- The outer skin of a light-tight cabinet's door, opened by hand many times a day. A flat steel liner behind it does the sealing.
- Datum: x from the cabinet's centre, z from the bench, f forward from the pocket floor it closes onto.
- Pocket: half-width about 190 mm at z 262, 194 at z 440, 164 at z 626; its top edge is at z 628.5, and a drawer front's top edge lies below at z 260, arched down to 258.5 at x ±190.
- Face: the bowed pad and the spine up its middle run on, flush, over the drawer front below and the fixed front above. The spine's crest is at f 58 at z 260, 65 at z 400 and 48 at z 630.
- Liner's front face at f 7.5. Its 4.2 mm tapping screws: (172, 304), (172, 518), (±95, 279), (±95, 612).
- Hinge axis at x -170, f 24; the hinges span z 290 to 552, and their fixed leaves, 2 mm thick, run straight back from the axis to the pocket floor. Hinge screws, also 4.2, at x -157, z 322, 378, 464, 520. Swing 100°.
- Load: 35 N near the free edge, 355 mm from the axis, also against the open stop.
- Ethanol wipes; flame-retardant.
- 1,000 a year.

A curved skin with a grip and ten screw points suits injection moulding. ABS V0 meets the fire demand, and an even 3.5 mm wall avoids sink marks away from webs and bosses.

The skin's rear edge stops 3 mm off the pocket floor, so the seal behind the liner closes first. The gap round it is 2.5 mm.

A door swinging about an axis 24 mm forward would drive its left wall into the hinges. That wall is therefore cut back from its lower end up to z 560, to a lip that starts at f 30 up to z 500 and at f 29 above. At f 29 all the way up, the lip clears the fixed leaf by only 0.3 mm at z 440 with the door at 100°, and a stop 1° late takes 0.4 mm. The 35 N would then press the lip onto the steel with up to 580 N. Starting at f 30 leaves 1.3 mm at z 440. Above z 500 the door is narrower, so f 29 still leaves 0.8 mm, and it cuts less into the face's rounded edge.

The 35 N at the edge makes 12.4 N·m at the hinges. Four level webs, 1.6 mm thick at their rear edge, run from the hinge screws across the skin and spread it. As drawn, they and the cored 8.4 mm bosses will leave sink marks on the outside: with their draft the webs grow to 2.5 mm at the skin and the boss walls to 3.1 mm, where a 3.5 mm wall bears about 2.1 mm (60%). Before the mould is cut, the webs must be thinned to 1.1 mm at the rear, which makes 2.0 mm at the skin, and each boss needs a ring groove 1 mm deep in the skin round its foot.

At the right the face rises into a grip pad about 46 x 140 mm, and the wall behind it is opened so that gloved fingers hook in from the side.

CAD program (CadQuery, mm):

```python
"""Door. x and z are the brief's; y runs backward, with the pocket floor at y = -32, so f = -32 - y."""

import math
import cadquery as cq


def pairs(x, *others):
    """Places on both sides of the middle."""
    return [(side * x, other) for other in others for side in (-1, 1)]


SHEET = 1.5
FOAM = 5
SQUEEZE = 1.5
PILOT = 3.4
WALL, DRAFT, SEAM_DRAFT, GAP = 3.5, 2.5, 1, 2.5
RIM_Y = 12
JAMB_Y = -32
BOW_X = 320  # rows of a bowed face: z, y in the middle, y at BOW_X
FACE_BOW = ((40, -20, 4), (150, -56, -24), (260, -73, -31), (400, -79, -31), (520, -72, -26), (630, -58, -17), (750, -38, -2), (880, -23, 8), (980, -14, 14))
SPINE_BOW = ((150, -74, -20), (260, -90, -36), (400, -97, -43), (630, -80, -26), (800, -57, -3), (980, -40, 14))
FIELDS = {"pad": (FACE_BOW, 9, 9), "spine": (SPINE_BOW, 0, 8), "grip": (FACE_BOW, 23, 9)}  # bow, lift, edge radius
GRIP = ((138, 332, 28), (191, 332, 14), (192, 482, 14), (138, 476, 28))
DOOR_TOP, SEAM_Z, SEAM_R = 626, 260, 12000
DOOR_Y = JAMB_Y - 3
BEAD_H = 2.5
PLATE_Y = JAMB_Y - BEAD_H - FOAM + SQUEEZE  # back of the door liner
BOSS_D = 8.4
HINGE_AT = (-170, -56)
HINGE_Z = (350, 492)
HINGE_HOLE_X = 13
MOVING_PITCH = 56
LIP_Y = -61
LOW_LIP_Y = -62  # up to z 500, where the door is widest
HINGE_SCREWS = [(HINGE_AT[0] + HINGE_HOLE_X, z + side * MOVING_PITCH / 2) for z in HINGE_Z for side in (-1, 1)]
WEB = 1.6
LINER_SCREWS = [(172, 304), (172, 518), *pairs(95, 279, 612)]


def lines(*points):
    """Straight edges from point to point."""
    return cq.Wire.makePolygon([cq.Vector(*p) for p in points]).Edges()


def arc(start, tangent, end):
    """An arc that leaves start along tangent."""
    return cq.Edge.makeTangentArc(cq.Vector(*start), cq.Vector(*tangent), cq.Vector(*end))


def rounded(corners):
    """A polygon from corners (x, y, radius)."""
    wire = cq.Wire.makePolygon([cq.Vector(x, y) for x, y, _ in corners], close=True)
    for x, y, r in corners:
        wire = wire.fillet2D(r, [v for v in wire.Vertices() if math.hypot(v.X - x, v.Y - y) < 0.01])
    return wire


def frame(x, z, width, height, radius=6):
    """A rounded rectangle."""
    return rounded([(x + a * width / 2, z + b * height / 2, radius) for a, b in ((-1, -1), (1, -1), (1, 1), (-1, 1))])


def prism(wire, y, draft, length=115, grow=0):
    """An outline, grown all round, set upright at y and drawn forward; a positive draft narrows it."""
    grow -= min(0, length * math.tan(math.radians(draft)))
    if grow:
        wire = wire.offset2D(grow, "intersection")[0]
    # a widening prism is drawn backward from its front end
    distance, start = (length, y) if draft > 0 else (-length, y - length)
    return (
        cq.Workplane("XY")
        .add(wire)
        .toPending()
        .extrude(distance, taper=abs(draft))
        .rotate((0, 0, 0), (1, 0, 0), 90)
        .translate((0, start, 0))
    )


def outline(name):
    """The outline of a field, or the seam round the door; (x, z) of the right half, mirrored."""
    at, radii = [], []
    if name == "pad":
        at, radii, waist = [(58, 210), (66, 150), (181, 150), (103, 754)], [6, 24, 28, 14], (194, 440)
        edges = [
            *lines((0, at[0][1]), *at[:3]),
            arc(waist, (0, -1), at[2]),
            arc(waist, (0, 1), at[3]),
            *lines(at[3], (0, at[3][1])),
        ]
    elif name == "spine":
        at, radii, waist = [(71, 186), (39, 964)], [15, 15], (84, 490)
        edges = [
            arc((0, 194), (1, 0), at[0]),
            arc(waist, (0, -1), at[0]),
            arc(waist, (0, 1), at[1]),
            *lines(at[1], (0, at[1][1])),
        ]
    else:
        r, angle = SEAM_R + GAP, math.radians(4)
        end = (r * math.sin(angle), SEAM_Z + GAP - r * (1 - math.cos(angle)))
        edges = [
            arc((0, SEAM_Z + GAP), (1, 0), end),
            *lines(end, (end[0], DOOR_TOP), (0, DOOR_TOP)),
        ]
    wire = cq.Wire.assembleEdges(edges + [e.mirror("YZ") for e in edges])
    for (x, z), r in zip(at, radii):
        wire = wire.fillet2D(r, [v for v in wire.Vertices() if math.hypot(abs(v.X) - x, v.Y - z) < 0.01])
    return wire


def bow(rows, lift):
    """All that lies behind a bowed face, moved forward by lift."""
    sections = [
        cq.Workplane("XY", origin=(0, 0, z))
        .bezier([(-BOW_X, side - lift), (0, 2 * middle - side - lift), (BOW_X, side - lift)])
        .lineTo(BOW_X, 60)
        .lineTo(-BOW_X, 60)
        .close()
        .val()
        for z, middle, side in rows
    ]
    return cq.Workplane(obj=cq.Solid.makeLoft(sections))


def field(name, inset):
    """One raised field with its rounded edge; with an inset, the room behind it."""
    rows, lift, radius = FIELDS[name]
    return (
        prism(rounded(GRIP) if name == "grip" else outline(name), RIM_Y, DRAFT, grow=-inset)
        .intersect(bow(rows, lift - inset))
        .faces("<Y")
        .edges()
        .fillet(radius - inset)
    )


def fields(inset):
    return field("pad", inset).union(field("spine", inset)).union(field("grip", inset))


def bosses(points, y, d=BOSS_D, pilot=PILOT):
    """Screw bosses from y forward to the wall."""
    pilots = cq.Workplane("XZ", origin=(0, y, 0)).pushPoints(points).circle(pilot / 2).extrude(75, taper=0.5)
    return (
        cq.Workplane("XZ", origin=(0, y, 0))
        .pushPoints(points)
        .circle(d / 2)
        .extrude(75, taper=-0.5)
        .cut(pilots)
    )


def webs(left, right, levels, y):
    """Level webs from y forward to the wall."""
    return [prism(frame((left + right) / 2, z, right - left, WEB, radius=0.5), y, -0.5, 75) for z in levels]


def door_forms():
    """The door's outside, and the room in it."""
    outside = fields(0).intersect(prism(outline("door"), DOOR_Y, SEAM_DRAFT))
    room = fields(WALL).intersect(prism(outline("door"), DOOR_Y, SEAM_DRAFT, grow=-WALL))
    room = room.cut(bosses(HINGE_SCREWS + LINER_SCREWS, PLATE_Y - SHEET))
    for web in webs(HINGE_SCREWS[0][0] + PILOT, 130, [z for _, z in HINGE_SCREWS], PLATE_Y - SHEET):
        room = room.cut(web)
    # fingers reach behind the grip from the right
    room = room.union(prism(frame(195, 407, 30, 110), DOOR_Y, 3, 60).intersect(bow(FACE_BOW, 18)))
    return outside, room


def hinge_notch(bottom, top, lip_y):
    """The door's left wall is cut back to a lip, to swing past the hinges."""
    return prism(frame(HINGE_AT[0] - 30, (bottom + top) / 2, 60, top - bottom), DOOR_Y, 3, DOOR_Y - lip_y)


outside, room = door_forms()
result = outside.cut(room).cut(hinge_notch(240, 500, LOW_LIP_Y)).cut(hinge_notch(480, 560, LIP_Y))
```
